A rider leans against this cushion with up to 500 N while driving. It is glued to the front of a flat board, 874 mm wide at the foot and 238 mm high. The board's sides rise 61 mm, then slope in to 576 mm at the top; its four upper corners have a 59 mm radius and its two lower ones 21 mm.

A steel tube runs round the board's sides and top, and the tube's front stands 4.5 mm ahead of the board's face. The rider must not feel it. Stretch cloth, 1 mm thick, is pulled tightly over the cushion and keeps the rain off. 3,000 cushions are needed a year.

The cushion has to stand well clear of the steel tube. At 36 mm thick it is 31.5 mm proud of the tube, and pressed to half its thickness it still stands 13.5 mm ahead.

Its back has exactly the board's outline, so the two line up by their edges when they are glued. The sides lean in by 2° toward the front, which lets the cushion leave its mould and keeps its edge away from the tube.

All round the front, a 15 mm radius lets the stretch cloth pass from face to side without a crease or a hard edge at the rider's back.

Foam poured into a shut mould gives this shape in one step. Cutting it from slab would leave the rounded edge to be trimmed by hand 3,000 times a year.

The model, in CadQuery:

```python
"""Back foam."""

import cadquery as cq

RAIL_D, RAIL_R, RAIL_X, STAY_D = 38, 80, 458, 22
HOOP_H = 642
SHOULDER_H = 452
CROWN_X = 298
CROSSBAR_H = 370
BACK_LOW, BACK_HIGH = CROSSBAR_H + STAY_D / 2, HOOP_H - RAIL_D / 2
BACK_MID = (BACK_LOW + BACK_HIGH) / 2
HOOP_PATH = [(-RAIL_X, 0), (-RAIL_X, SHOULDER_H), (-CROWN_X, HOOP_H), (CROWN_X, HOOP_H), (RAIL_X, SHOULDER_H), (RAIL_X, 0)]
CLOTH_T = 1
FOAM_T = 36
FOAM_R = 15
WRAP = 18
DRAFT = 2


def back_plan(inset):
    """The opening inside the steel tube, above a crossbar that runs below the board's foot, less a gap of 1 and the inset."""
    low = BACK_LOW - RAIL_D / 2
    outline = (
        cq.Workplane("XY")
        .polyline([(-x, max(z, low) - BACK_MID) for x, z in HOOP_PATH])
        .close()
        .offset2D(-RAIL_D / 2 - 1 - inset, "intersection")
    )
    return (
        cq.Sketch()
        .face(outline.val())
        .vertices("not <Y")
        .fillet(RAIL_R - RAIL_D / 2 - 1 - inset)
        .reset()
        .vertices("<Y")
        .fillet(WRAP + 4 - inset)
        .reset()
    )


inset = CLOTH_T

result = (
    cq.Workplane("XY")
    .placeSketch(back_plan(inset))
    .extrude(FOAM_T + CLOTH_T - inset, taper=DRAFT)
    .faces(">Z")
    .edges()
    .fillet(FOAM_R + CLOTH_T - inset)
)
```
